The shaft of a servo motor that drives a strain wave gear at up to 3,000 rpm. z is measured rearward from the motor's flange face.

1. Wave generator: bore 19, z −46 to −15, key 6 mm wide, clamped endwise from the tip.
2. Hardened seal sleeve: 20 x 25, z −15 to 11.5.
3. Ball bearings 20 x 42 x 12, starting at z 11.5 and z 145.
4. Rotor ring: bore 51, 74 long, from z 38, bonded; it goes on from the rear.
5. Brake hub: bore 14, z 176 to 194, key 5 mm wide. It must float 0.5 mm forward and 0.3 mm back, and not drop off.
6. Encoder hub: bore 6, held by an M3 screw against the shaft's end at z 231.
7. Torque: 11 N m peak from the motor, 6 N m from the brake.

Make 50 a year.

Everything on this shaft is placed endwise, so it is a row of shoulders, turned from C45 bar and 276.5 mm long.

A 24 mm collar starts at z 23.5. An M6 screw in the tip pulls wave generator, sleeve and bearing ring against it as one stack. For that to work the tip ends 0.5 mm inside the hub, and the step from 19 to 20 mm lies 1 mm inside the sleeve, so neither stops the clamping.

The rotor slides on from behind over 50.96 mm, up to a 54 mm flange. The brake's seat begins at z 175.5, and a circlip groove at z 194.3 gives the hub its two floats.

The most stressed section is under the brake's key, 3 mm deep in 14: 16 x 6,000 / (π x 11³) = 23 MPa. At the tip, 11 N m gives 15 MPa. Diameters follow the bought parts, not strength.

The model, in build123d:

```python
"""Large motor shaft. A wave generator is clamped against the seal sleeve, the bearing's inner ring and the collar; the step at the tip stands clear of its hub."""

import math
from collections import namedtuple
from types import SimpleNamespace as Sizes
from build123d import *

Bolts = namedtuple("Bolts", "size points")
PITCH = {3: 0.5, 4: 0.7, 5: 0.8, 6: 1, 8: 1.25, 10: 1.5, 12: 1.75, 16: 2}
TAP_DRILL = {3: 2.5, 4: 3.3, 5: 4.2, 6: 5, 8: 6.8, 10: 8.5, 12: 10.2, 16: 14}
FIT = 0.04
PILOT = 0.02
LEAD_IN = 0.5
FLAT = 0.5  # depth of a flat for a set screw
HUB_KEY = Sizes(w=2, pulley=10, gear=8, at=Rot(0, 0, 180))
FLOAT = 1  # the step at the tip lies so far inside the seal sleeve


def ring(size, pcd, count, start=0):
    turns = [math.radians(start + 360 * k / count) for k in range(count)]
    return Bolts(size, tuple((pcd / 2 * math.cos(a), pcd / 2 * math.sin(a)) for a in turns))


def grid(size, xs, ys):
    return Bolts(size, tuple((x, y) for x in xs for y in ys))


def centre(size):
    return Bolts(size, ((0, 0),))


def polar(radius, angle):
    return radius * math.cos(math.radians(angle)), radius * math.sin(math.radians(angle))


BALL = {"698": (8, 19, 6), "608": (8, 22, 7), "638": (8, 28, 9), "6803": (17, 26, 5), "6002": (15, 32, 9), "6004": (20, 42, 12),
        "61810": (50, 65, 7), "61814": (70, 90, 10), "61816": (80, 100, 10)}
SEATS = {name: (d, od - 0.015, w) for name, (d, od, w) in BALL.items()}  # housings are N7
CUP_50 = Sizes(od=170, w=22, low=-33, pd=127, boss=80, boss_t=10.5, bore=40, hub=46, top=31, shaft=19, key=6, ring_t=4,
               spline=ring(8, 150, 12, 15), output=ring(8, 60, 8))
CUP_40 = Sizes(od=135, w=17, low=-28.6, pd=101.6, boss=64, boss_t=8.5, bore=32, hub=31.4, top=24.4, shaft=14, key=5, ring_t=4,
               spline=ring(6, 120, 12, 15), output=ring(6, 50, 8))
ROLL_UNIT = Sizes(od=95, flange=8, body=74, depth=25.5, out=19, out_d=62, recess=31, shaft=26, bore=21, end=-31.5, end_d=34,
                  mount=ring(3, 84, 12, 15), output=ring(4, 46, 8), pulley=ring(3, 27.5, 6))
LARGE = Sizes(name="Large", od=100, flange=126, flange_t=14, pilot=80, length=150, mount=ring(6, 115, 4, 45),
              stator=85, stack=70, stack_at=40, gap=63, hub=51, winding=5.5, rim=2.2, bearing="6004", bearing_at=11.5, seal=(25, 35, 7),
              tip=CUP_50.shaft, reach=45.5, shoulder=15, key=CUP_50.key, key_l=22, end_screw=6,
              shield=26, shield_bolts=ring(4, 92.5, 4, 45), shield_screw=25,
              brake=87, brake_l=36.3, brake_bolts=ring(4, 72, 3, 60), brake_bore=14, brake_key=5, brake_key_l=14, brake_hub=18,
              cover_t=11.7, brake_screw=55, cap=90, cap_l=42, cap_t=5, cap_bolts=ring(4, 56, 4, 45), cap_screw=50, socket_at=130)
MEDIUM = Sizes(name="Medium", od=84, flange=108, flange_t=20, pilot=70, length=150, mount=ring(5, 97, 4, 45),
               stator=70, stack=60, stack_at=50, gap=51, hub=40, winding=5, rim=2, bearing="6002", bearing_at=7.4, seal=(20, 30, 7),
               tip=CUP_40.shaft, reach=39.5, shoulder=15.6, key=CUP_40.key, key_l=18, end_screw=5,
               shield=26, shield_bolts=ring(4, 76.5, 4, 45), shield_screw=25,
               brake=76, brake_l=32, brake_bolts=ring(4, 66, 3, 60), brake_bore=10, brake_key=3, brake_key_l=10, brake_hub=14,
               cover_t=16, brake_screw=55, cap=88, cap_l=42, cap_t=5, cap_bolts=ring(4, 52, 4, 45), cap_screw=50, socket_at=130)
SMALL = Sizes(name="Small", od=62, flange=84, flange_t=6, pilot=40, length=48, mount=ring(4, 74, 4, 45),
              stator=50, stack=14, stack_at=17, gap=35, hub=26, winding=4, rim=1.6, bearing="608", bearing_at=2, seal=None,
              tip=8, reach=40, shoulder=0, key=0, key_l=0, end_screw=0,
              shield=9, shield_bolts=ring(3, 56, 4, 45), shield_screw=10,
              brake=46, brake_l=25, brake_bolts=ring(3, 40, 3, 60), brake_bore=6, brake_key=2, brake_key_l=6, brake_hub=8,
              cover_t=5, brake_screw=35, cap=56, cap_l=21, cap_t=2.5, cap_bolts=ring(3, 42, 3), cap_screw=25, socket_at=38.5)
BOND = Sizes(line=0.1, land=3)  # epoxy round a stator, and the length of the land that centres it
BRAKE_FLOAT = (0.5, 0.3)  # a brake's hub slides so far to its shoulder and to its circlip, so that both linings bear
CIRCLIPS = {6: Sizes(t=0.7, groove=5.7, slot=0.8, lug=2.7, back=1.3, hole=1.2, wide=2.4, gap=1.5),  # DIN 471, by the shaft's diameter
            10: Sizes(t=1, groove=9.6, slot=1.1, lug=3.3, back=1.8, hole=1.5, wide=3, gap=2.4),
            14: Sizes(t=1, groove=13.4, slot=1.1, lug=3.5, back=2.1, hole=1.7, wide=3.4, gap=3.3)}
for motor in (LARGE, MEDIUM, SMALL):
    motor.brake_at = motor.length + motor.shield
    motor.encoder_at = motor.brake_at + motor.brake_l + motor.cover_t
    motor.rear_bearing = motor.length - 5
    motor.shield_floor = motor.length + motor.shield_screw - 2 * motor.shield_bolts.size
    motor.cover = motor.od + 4
    motor.bore = motor.stator + 2 * BOND.line
    motor.clip, motor.clip_at = CIRCLIPS[motor.brake_bore], motor.brake_at + motor.brake_hub + BRAKE_FLOAT[1]
ENCODER = Sizes(d=34, h=11.5, way=18, recess=21, spigot=2.5, disc=20, bore=6, seat=7, hub=10, bolts=ring(3, 27, 2, 90), screw=16)
CASE = Sizes(front=55, rear=-205, h=155, nose=70, chamfer_x=5, pad=2, pad_d=104, wall=7, front_wall=16, rear_wall=16, corner=12, edge=5,
             boss=96, boss_y=-55, screw_seat=-59, access=84, access_depth=16, opening=(262, 106), glands=(-38, 12), gland_z=-118)
PLATE = Sizes(t=12, h=298, w=136, corner=6, bolts=grid(6, (-136, -52, 52, 136), (-61, 61)), cable_holes=grid(20, (-62, 62), (-44, 44)),
              cover_z=(-100, 100), blocks=grid(3, (-26, 26), (-55, 55)), earth=Bolts(5, ((118, 50),)), pins=Bolts(6, ((141, 30), (-141, -30))))
PLATE_X = CASE.rear - PLATE.t
BRACKET = Sizes(od=102, spigot=80, h=59.5, slot=54, slot_depth=30, bolts=Bolts(5, tuple(polar(45.5, a) for a in (60, 120, 240, 300))))
ROLL_SEAT = CASE.rear + BRACKET.h
PULLEY = Sizes(boss=0.5, flange=1.2, face=10.3, l=13.2, mid=6.85)
BEND_PULLEY_X, ROLL_PULLEY_X = CASE.rear + 0.5, ROLL_SEAT + ROLL_UNIT.end - PULLEY.l


def axial(x=0, way=1, y=0, z=0):
    """A frame whose z runs along +x or -x, with its own x up."""
    return Plane((x, y, z), (0, 0, 1), (way, 0, 0)).location


HERE = Location()


def half_section(*corners, edge=LEAD_IN):
    """Half section through (diameter, z) corners, with a lead-in chamfer on each square outside corner."""
    points = [Vector(d / 2, z) for d, z in corners]
    points = [p for p, q in zip(points, points[1:] + points[:1]) if (p - q).length > 1e-6]
    sense = sum(p.cross(q).Z for p, q in zip(points, points[1:] + points[:1]))
    line = []
    for before, here, after in zip(points[-1:] + points, points, points[1:] + points[:1]):
        a, b = here - before, after - here
        shortest = min(a.length, b.length)
        if edge and here.X and shortest >= 1.2 and a.cross(b).Z * sense > 0 and abs(a.dot(b)) < 1e-6:
            size = edge if shortest >= 4 * edge else 0.3
            line += [here - a.normalized() * size, here + b.normalized() * size]
        else:
            line.append(here)
    with BuildSketch(Plane.XZ) as section:
        with BuildLine():
            Polyline(*line, close=True)
        make_face()
    return section.sketch


def turned(*corners, edge=LEAD_IN):
    revolve(half_section(*corners, edge=edge), Axis.Z)


def rounds(points, d, start, end, at=HERE, mode=Mode.ADD):
    with Locations(*[at * Pos(x, y, (start + end) / 2) for x, y in points]):
        Cylinder(d / 2, abs(end - start), mode=mode)


def holes(points, d, start, end, at=HERE):
    rounds(points, d, start, end, at, Mode.SUBTRACT)


def tapped(bolts, start, end, at=HERE, blind=True):
    """Threads from start to end; a blind hole is drilled three pitches further."""
    holes(bolts.points, bolts.size, start, end, at)
    if blind:
        holes(bolts.points, TAP_DRILL[bolts.size], end, end + math.copysign(3 * PITCH[bolts.size], end - start), at)


def flat(d, start, end, depth=FLAT):
    with Locations((d / 2 - depth, 0, (start + end) / 2)):
        Box(d, d, abs(end - start), align=(Align.MIN, Align.CENTER, Align.CENTER), mode=Mode.SUBTRACT)


def keyseat(d, width, length, z, at=HERE):
    """DIN 6885 A, on the frame's +x side."""
    with BuildSketch(Plane(at * axial(d / 2 - 0.6 * width, z=z))) as seat:
        SlotOverall(length, width)
    extrude(seat.sketch, width, mode=Mode.SUBTRACT)


def key_z(m):
    return -(m.reach + m.shoulder) / 2


MOTOR_KEYS = [PLATE_X - x - PULLEY.mid for x in (BEND_PULLEY_X, ROLL_PULLEY_X)]  # middles of the keyseats in the small motor's shaft; this one has none of them
m = LARGE

d, _, width = SEATS[m.bearing]
front, collar, end = m.bearing_at + width, d + 4, m.encoder_at + ENCODER.seat
rotor, seat, shoulder = (m.stack_at - 2, m.stack_at + m.stack + 2), m.brake_bore - PILOT, m.brake_at - BRAKE_FLOAT[0]
tip = [(m.tip, -m.reach), (m.tip, FLOAT - m.shoulder), (d, FLOAT - m.shoulder)] if m.key else [(d, -m.reach)]
groove = [(seat, m.clip_at), (m.clip.groove, m.clip_at), (m.clip.groove, m.clip_at + m.clip.slot), (seat, m.clip_at + m.clip.slot)]
rear = [(seat, m.encoder_at - 1), (ENCODER.bore, m.encoder_at - 1), (ENCODER.bore, end)] if m.key else [(seat, end)]
with BuildPart() as shaft:
    turned((0, -m.reach), *tip, (d, front), (collar, front), (collar, rotor[0] - 2), (m.hub + 3, rotor[0] - 2), (m.hub + 3, rotor[0]),
           (m.hub - FIT, rotor[0]), (m.hub - FIT, rotor[1]), (collar, rotor[1]), (collar, m.rear_bearing), (d, m.rear_bearing), (d, shoulder),
           (seat, shoulder), *groove, *rear, (0, end))
    tapped(centre(3), end, end - 6.5)
    keyseat(m.brake_bore, m.brake_key, m.brake_key_l, m.brake_at + m.brake_hub / 2)
    if m.key:
        keyseat(m.tip, m.key, m.key_l, key_z(m))
        tapped(centre(m.end_screw), -m.reach, -m.reach + 2.5 * m.end_screw)
    else:
        flat(d, -m.reach, -12)
        for z in MOTOR_KEYS:
            keyseat(d, HUB_KEY.w, HUB_KEY.pulley, z, HUB_KEY.at)

result = shaft.part
```
